We want a tiny stop for the ends of a roller's axle, so that roller, bearings and axle stay together as one unit before they go into the wheel. It goes on both ends, 14,400 a year.

From the axle's end face inward: the journal is 3.995 mm across, and the bearing's inner ring begins 2.55 mm in. That ring is 5.6 mm outside; the shield beyond it must not be touched. The roller's bore round the stop is 8.99 mm.

A plate is later screwed against the axle's end, so nothing may stand proud of it. While the first M2.5 end screw is tightened, the fitter has to hold the axle still, and this is the only place to get hold of it. At peak drive torque the roller pushes along its axle with 67 N.

Two jobs fall on one small ring: it takes the bearing's thrust and gives a tool something to hold. A hexagon does the second, so I start from drawn hexagon bar, 5.5 mm across flats, and only turn, ream and part it. At 14,400 a year that saves milling flats. The steel is 303, which cuts cleanly and doesn't rust.

The hexagon is 6.35 mm over its corners, which leaves 1.3 mm all round for a socket's wall, but those corners would rub the shield. The last 0.5 mm is therefore turned down to a 5.4 mm nose that meets only the inner ring.

The bore is 3.975 mm, 0.02 under the journal, so it presses on and needs no thread or groove in the thin axle end. At 2.5 mm long, pressed flush, it stays 0.05 mm clear of the inner ring.

CAD program (build123d, mm):

```python
"""Roller collar. Its nose takes the inner ring's thrust; a socket holds its hexagon against the first screw.
z = 0 is the nose's face, toward the bearing; the axle's end face is at z = 2.5."""

from build123d import *

COLLAR_FLATS = 5.5
COLLAR_L = 2.5
COLLAR_NOSE_D = 5.4
COLLAR_NOSE = 0.5
AXLE_JOURNAL_D = 3.995  # g5: the inner rings stand still, and slide on
DRIVEN = 0.02
UP = (Align.CENTER, Align.CENTER, Align.MIN)

with BuildPart() as collar:
    with BuildSketch(Plane.XY.offset(COLLAR_NOSE)):
        RegularPolygon(COLLAR_FLATS / 2, 6, major_radius=False)
    extrude(amount=COLLAR_L - COLLAR_NOSE)
    Cylinder(COLLAR_NOSE_D / 2, COLLAR_NOSE, align=UP)
    Hole((AXLE_JOURNAL_D - DRIVEN) / 2)

result = collar.part
```
